Score marker for a children's table game, ages eight and up. A player who scores stands one of these in the board. It must be seen across the table and be easy to pick up with small fingers.

It drops into a round upright socket, 2.7 mm across and 7 mm deep, in the flat top of a wall. The nearest socket in the same row is 42 mm away; another, in a notch at the wall's corner and 6 mm lower, is 39.6 mm away. All may be in use. The marker goes in and out by hand without force and carries no load, but it will be dropped, bent and trodden on, and a child may lean over it with the face.

Quantity: 1,200,000 a year, the largest of any piece that we make for the set, so each gram and second counts.

The material is a thermoplastic elastomer with a flexural modulus of about 50 N/mm². It suits something that gets trodden on: it bends where a stiffer plastic would snap. Polypropylene would bear the foot too, but under a face it is too stiff, as the end of this text shows. The elastomer costs more per kilogram, but a marker takes only about 0.4 g of it. The marker is moulded in one piece, parted through pole and pennant, so a plain two-part mould makes many at a time.

The pole is 2.5 mm thick, which leaves 0.2 mm in the socket: loose enough to drop in, with a 0.4 mm chamfer at the foot to find the hole. Of its 38 mm, 7 sit in the socket.

The pennant reaches 16 mm beyond the pole. Two that point at each other take 2 x (16 + 1.25) = 34.5 mm, inside the 39.6 mm to the nearest socket, so they clear whichever way they turn. It is 10 mm high and 1.2 mm thick, with its outer corners rounded to 2 mm. Its lower edge stays about 19 mm above the wall, so fingers can hold the pole below it. A 3.6 mm ball on top blunts the end, but not enough for a face that comes too near: it can pass between the eyelids. So it is the pole, which stands 33 mm out of the wall, that gives way: in the elastomer it folds at about 0.2 N (π² x 50 N/mm² x 1.92 mm⁴ / (4 x 32.8² mm²)). In polypropylene, with 1300 N/mm², the same pole would push back with about 6 N before it buckled.

CAD program (OpenSCAD, mm):

```openscad
// Flag, in a thermoplastic elastomer (flexural modulus about 50 N/mm2), so that it folds under a face.

$fn = 96;

pole_d = 2.5;
pole_length = 38;
finial_d = 3.6;
pennant_length = 16;
pennant_height = 10;
pennant_thick = 1.2;

pole_chamfer = 0.4;
pennant_r = 2;

module pole() {
    rotate_extrude()
        polygon([
            [0, 0],
            [pole_d / 2 - pole_chamfer, 0],
            [pole_d / 2, pole_chamfer],
            [pole_d / 2, pole_length],
            [0, pole_length]
        ]);
}

// Starts on the pole's axis, with its free corners rounded
module pennant() {
    length = pennant_length + pole_d / 2;
    hull() {
        square([length / 2, pennant_height]);
        for (y = [pennant_r, pennant_height - pennant_r])
            translate([length - pennant_r, y])
                circle(r = pennant_r);
    }
}

union() {
    pole();
    translate([0, 0, pole_length])
        sphere(d = finial_d);
    translate([0, 0, pole_length - finial_d / 2 - 0.5 - pennant_height])
        rotate([90, 0, 0])
            linear_extrude(height = pennant_thick, center = true)
                pennant();
}
```
